This part joins a levelling castor to each bottom corner of a wheeled workbench.

- Datum: the frame's outer corner, with x and y running inward along its two edges.
- Above: a 50 mm square post end fills the corner. From 50 mm on, a 50 mm wide rail runs along each edge, with a 10 mm slot 25 mm in that takes M8 nuts.
- Below: a castor with a 90 × 90 × 5 mm top, its swivel axis at (100, 100), and four 9 mm holes on a 70 mm square. Its turning fork stays 27 mm below the castor's mounting face.
- The bench with its load weighs 230 kg. On an uneven floor two castors may carry it all, 1,130 N each, acting up to 38 mm from the swivel axis.
- 48 a year.

The castor's axis lies 50 mm inside both rails, so the part is a bracket that reaches inward. A flat square of 6061, 150 × 150 × 10 mm, does it with one laser cut and no fold.

The worst case puts the whole load on one rail, with the wheel trailing inward. The lever from the rail's inner edge is 50 + 38 = 88 mm. Bending is 1,130 × 88 = 99,400 N mm on a section of 150 × 10² / 6 = 2,500 mm³, so 40 MPa, far below what 6061-T6 stands.

Ten millimetres also gives eight turns of M8 thread. The castor therefore screws straight into the plate, with no nuts to hold above it. Four 9 mm holes lie under the slots, two to each rail, at 70 and 130 mm from the corner. Those screw heads hang beside the castor's top and above its fork, so it swivels freely.

The part in CadQuery (millimetres):

```python
"""Castor plate. Its origin is 10 mm below the frame's outer corner, on the face that takes the castor; z is up."""

import cadquery as cq

CLEAR = {3: 3.4, 4: 4.5, 5: 5.5, 6: 6.6, 8: 9}
P = 50
CASTOR_HOLES = 70
CASTOR_INSET = 100
CASTOR_PLATE, CASTOR_PLATE_T = 150, 10

CASTOR_PLATE_SCREWS = [(P / 2, CASTOR_PLATE - 20), (CASTOR_PLATE - 20, P / 2), (P / 2, P + 20), (P + 20, P / 2)]

plate = (
    cq.Workplane("XY")
    .box(CASTOR_PLATE, CASTOR_PLATE, CASTOR_PLATE_T, centered=False)
    .edges("|Z")
    .chamfer(3)
)
plate = (
    plate.cut(
        cq.Workplane("XY")
        .pushPoints(CASTOR_PLATE_SCREWS)
        .circle(CLEAR[8] / 2)
        .extrude(CASTOR_PLATE_T)
    )
    .cut(
        cq.Workplane("XY", origin=(CASTOR_INSET, CASTOR_INSET, 0))
        .rarray(CASTOR_HOLES, CASTOR_HOLES, 2, 2)
        .circle(8 / 2)  # M8
        .extrude(CASTOR_PLATE_T)
    )
)

result = plate
```
